An autonomous truck needs a feeler round its front that gives way at a touch and works three switches. Datum: steering axis on the floor, forwards and sideways; mm.

- Held at each end on a flat face, 403 from the centre line and 42 to 120 forwards, by four M4 screws, 40 x 28 apart, their middle 81 forwards and 114 up. A steel plate 3 thick lies under their heads and clamps the end.
- A wire stay runs to each front corner and ends in an M5 eye bolt. A third holds the middle through two M4 screws, 132 apart, in a steel plate of 85 g.
- The switches trip at 5 N, on pull or slack.
- Must go round a cover that reaches 354 forwards, and corner scanners whose guards reach 216 forwards and 373 sideways.
- The scanners' beams run 180 up and must stay free.
- Limits: 600 forwards, 450 sideways.
- Must spring back after a bump and not sag. One per truck, 300 a year.

The hoop has to be soft when pushed in and stiff against its own weight. A flat strip on edge does both. At 52 mm high and 4 mm thick a straight piece is (52 / 4)² = 169 times as stiff against sagging as against a push.

The bent hoop keeps little of that, because its weight also twists the strip. With 1,350 MPa in bending and 480 MPa in shear, the strip has 1,350 x 4 x 52³ / 12 = 63 million N mm² against bending on edge, but only 480 x 52 x 4³ / 3 = 0.53 million against twisting. At the nose the hoop is then only about 1.5 times as stiff against sagging as against a push. It sags little because it is light: with the third stay's plate the nose hangs about 5 mm low when new. Creep may treble that over the years. The lower edge, drawn at 88 mm, would then still be 73 mm off the floor, and the hoop sinks away from the beams.

Polypropylene takes repeated bending and springs back, where a thin steel strip could keep a kink. The strip is bent hot over a form, so it keeps its shape without straining at the clamps, and is then drilled.

It spans 814 mm and reaches 530 mm forwards, 176 mm ahead of the cover. Corners of 330 mm radius spread a touch from any side into the whole hoop, so some stay is pulled or slackened. A straight piece of 154 mm remains in the middle for the two screws of the third stay. The eye bolts' holes sit in the bends, 42° off straight ahead. The top edge is at 140 mm, 40 mm under the scanners' beams.

The part in CadQuery (millimetres):

```python
"""Hoop. The origin is on the floor at the steering axis; x runs backwards, so the nose is at -530."""

import math

import cadquery as cq

SIDES = (-1, 1)
CLEAR = {3: 3.4, 4: 4.5, 5: 5.5, 6: 6.6, 8: 9, 10: 11, 12: 13.5}
HOOP_NOSE, HOOP_HALF, HOOP_R, HOOP_T, HOOP_LOW, HOOP_H, HOOP_X, HOOP_END = -530, 407, 330, 4, 88, 52, -120, -42  # clamped from HOOP_X
HOOP_Z = HOOP_LOW + HOOP_H / 2
CLAMP_T = 3
STAY_ANGLE = 42
NOSE_SCREW_Y = 66


def outline(inset):
    """The hoop's filled plan, inset from its outer face, at full height."""
    nose, half = HOOP_NOSE + inset, HOOP_HALF - inset
    return (
        cq.Workplane("XY", origin=(nose, 0, HOOP_LOW))
        .box(HOOP_END - nose, 2 * half, HOOP_H, centered=(False, True, False))
        .edges("|Z and <X")
        .fillet(HOOP_R - inset)
    )


hoop_screws = (
    cq.Workplane("XZ", origin=((HOOP_X + HOOP_END) / 2, 0, HOOP_Z))
    .rarray(40, 28, 2, 2)
    .circle(CLEAR[4] / 2)
    .extrude(HOOP_HALF + CLAMP_T, both=True)
)
nose_screws = (
    cq.Workplane("YZ", origin=(HOOP_NOSE, 0, HOOP_Z))
    .pushPoints([(s * NOSE_SCREW_Y, 0) for s in SIDES])
    .circle(CLEAR[4] / 2)
    .extrude(30)
)

part = outline(0).cut(outline(HOOP_T)).cut(hoop_screws).cut(nose_screws)

for s in SIDES:
    angle = math.radians(180 - s * STAY_ANGLE)
    plane = cq.Plane(
        origin=(HOOP_NOSE + HOOP_R, s * (HOOP_HALF - HOOP_R), HOOP_Z),
        xDir=(0, 0, 1),
        normal=(math.cos(angle), math.sin(angle), 0),
    )
    stay_eye = cq.Workplane(plane).workplane(offset=HOOP_R - HOOP_T - 5).circle(CLEAR[5] / 2).extrude(15)
    part = part.cut(stay_eye)

result = part
```
